A wing panel of the drone slides on to its joiners and has to be kept from sliding off. Design the piece, fixed in the panel's root, that one M5 screw from the fuselage catches.

Take the screw's axis as datum, outboard positive. The panel's plywood root rib is 6 mm thick, with faces at 8.5 and 14.5 mm. The fuselage's pocket reaches 11 mm inboard of the axis and is 22.6 mm wide and 6.4 mm high. The screw comes from above, with its head 18 mm over the pocket's roof and 25 mm of shank.

The rotors lean outward and pull with 27 N; a jolt sideways brings the total to about 150 N. Crews do the screw up at each rigging, in wet and dust, so the thread must last. 240 a year.

7075-T6 aluminium, 6 mm thick, takes a stainless M5 wire thread insert, 5 mm long, which gives six turns. A plain M5 thread would give seven and be strong enough, but it would miss its life in the field: a steel screw done up at each rigging, in wet and dust, wears and corrodes bare aluminium, and the tongue can't be changed once the wing is closed. A worn insert can, with the panel off, as its hole lies inboard of the root rib. The screw is stainless too, so crews keep it clean and greased, or the threads may seize. The insert's tapped hole is 6 mm across, which leaves 5 mm of metal beyond it and 16 x 6 mm beside it, at 1.6 MPa. The tongue is laser-cut from plate, then drilled and tapped in a jig. The insert is wound in below both faces and its tang broken off, as the screw's end comes out 1 mm under the tongue.

The tongue is 22 mm wide, so it slides into the 22.6 mm pocket with 0.3 mm each side. Its inboard corners have a 4 mm radius to find the way in. It ends 8 mm past the screw's axis, which leaves 5 mm of metal beyond the insert's hole.

It goes through the root rib from the outboard side. There it widens by 5 mm on each side, and these shoulders bear on the rib's outboard face. The pull therefore presses on the plywood and doesn't rely on glue. 150 N over 2 x 5 x 6 = 60 mm² is 2.5 MPa, which plywood takes. The head is 8 mm long, so the shoulders are stiff. Beside the insert's hole 16 x 6 mm remains, loaded to only 1.6 MPa.

CAD program (CadQuery, mm):

```python
"""Lock tongue."""

import cadquery as cq

FAIRING_ROWS = [  # x, leading edge, trailing edge, half thickness above, below, droop of the trailing edge
    (0, -208, 372, 31.8, 50, -2), (40, -199, 360, 31.4, 50, -2), (75, -180, 318, 30.2, 50, -2), (95, -162, 272, 29, 46, -1),
    (108, -152, 243, 28.2, 38, 0), (118, -147, 229, 27.8, 31, 0), (128, -146, 224, 27.5, 27.5, 0)]
ROOT_X = FAIRING_ROWS[-1][0]
ROOT_GAP = 0.5
ROOT_RIB_T = 6
LOCK = (120, 27)
TONGUE = (22, 6, 16)
INSERT_HOLE = 6  # across the thread tapped for a stainless M5 wire thread insert, 5 long

half, shoulder = TONGUE[0] / 2, ROOT_X + ROOT_GAP + ROOT_RIB_T - LOCK[0]

result = (
    cq.Workplane("XY")
    .polyline([(-8, -half), (shoulder, -half), (shoulder, -half - 5), (shoulder + 8, -half - 5),
               (shoulder + 8, half + 5), (shoulder, half + 5), (shoulder, half), (-8, half)])
    .close()
    .extrude(TONGUE[1])
    .edges("|Z and <X").fillet(4)
    .edges("|Z and >X").fillet(2)
    .faces(">Z").workplane(origin=(0, 0, 0))
    .hole(INSERT_HOLE)
)
```
